The elbow crank of a robot arm turns on greased roller bearings, and its open end needs a cover that keeps grease in and dust out.

Heights are from the crank hub's outer face, inward negative.
- Hub: 72 mm across, with a 47 mm bore.
- Four M3 threads on a 58 mm circle, the first 7° from the crank's reference line.
- In the bore, a washer 31 mm across, with a flush screw, ends at −0.25 mm. It stands still while hub and cover turn.
- The bearing's inner ring ends at −5.25 mm.
- The cover carries no load, but sits on the outside of the arm where sleeves and cables pass.
- It is removed to adjust the bearings.
- Yearly quantity: 300.

Nothing loads this cover, so it only has to centre, seal and clear the fixed washer. It is round, and turning from 6061 bar needs no tooling.

The disc matches the hub at 72 mm and is 4 mm thick. A spigot 46.8 mm across and 2 mm deep centres it in the bore, with 0.1 mm of play each side, and makes a longer path for grease. It ends more than 3 mm short of the bearing's inner ring.

A solid spigot would strike the washer, which comes within 0.25 mm of the hub's face. I bore a 36 mm recess up to 0.5 mm above that face. This leaves 0.75 mm over the washer and 2.5 mm round it, and still 3.5 mm of metal outside.

The four M3 screws are countersunk, so no heads catch a sleeve or cable as the crank swings. The outer edge is chamfered and the cap painted.

CAD program (OpenSCAD, mm):

```openscad
// Crank cap.

$fn = 180;

LEAD = 0.5;  // lead-in chamfers
CRANK_HUB_R = 36;
CRANK_CAP_T = 4;
CRANK_CAP_PCD = 58;
CRANK_CAP_TURN = 7;
SCREW = 3;
CLEAR = 3.4;  // ISO 273, medium
SUNK_HEAD = 2.24;  // ISO 10642: head over thread

CRANK_BEARING_OD = 47;  // outside diameter
CRANK_CAP_ROOM = [36, 0.5];  // over the end washer: diameter, floor

eps = 1;

// A round cover with its seat on z = 0 and a spigot below.
module cap_profile(d, thick, spigot, deep) {
    polygon([
        [0, -deep],
        [spigot / 2 - LEAD, -deep],
        [spigot / 2, LEAD - deep],
        [spigot / 2, 0],
        [d / 2, 0],
        [d / 2, thick - LEAD],
        [d / 2 - LEAD, thick],
        [0, thick]
    ]);
}

// A countersunk through hole, down from z = 0.
module sunk_hole(d, depth, cone) {
    rotate_extrude()
        polygon([
            [0, -depth - eps],
            [d / 2, -depth - eps],
            [d / 2, (d - cone) / 2],
            [cone / 2, 0],
            [cone / 2, eps],
            [0, eps]
        ]);
}

difference() {
    rotate_extrude()
        cap_profile(2 * CRANK_HUB_R, CRANK_CAP_T, CRANK_BEARING_OD - 0.2, 2);

    translate([0, 0, -2 - eps])
        cylinder(d = CRANK_CAP_ROOM[0], h = CRANK_CAP_ROOM[1] + 2 + eps);

    // screws
    for (k = [0:3])
        rotate([0, 0, CRANK_CAP_TURN + 90 * k])
            translate([CRANK_CAP_PCD / 2, 0, CRANK_CAP_T])
                sunk_hole(CLEAR, CRANK_CAP_T, SCREW * SUNK_HEAD);
}
```
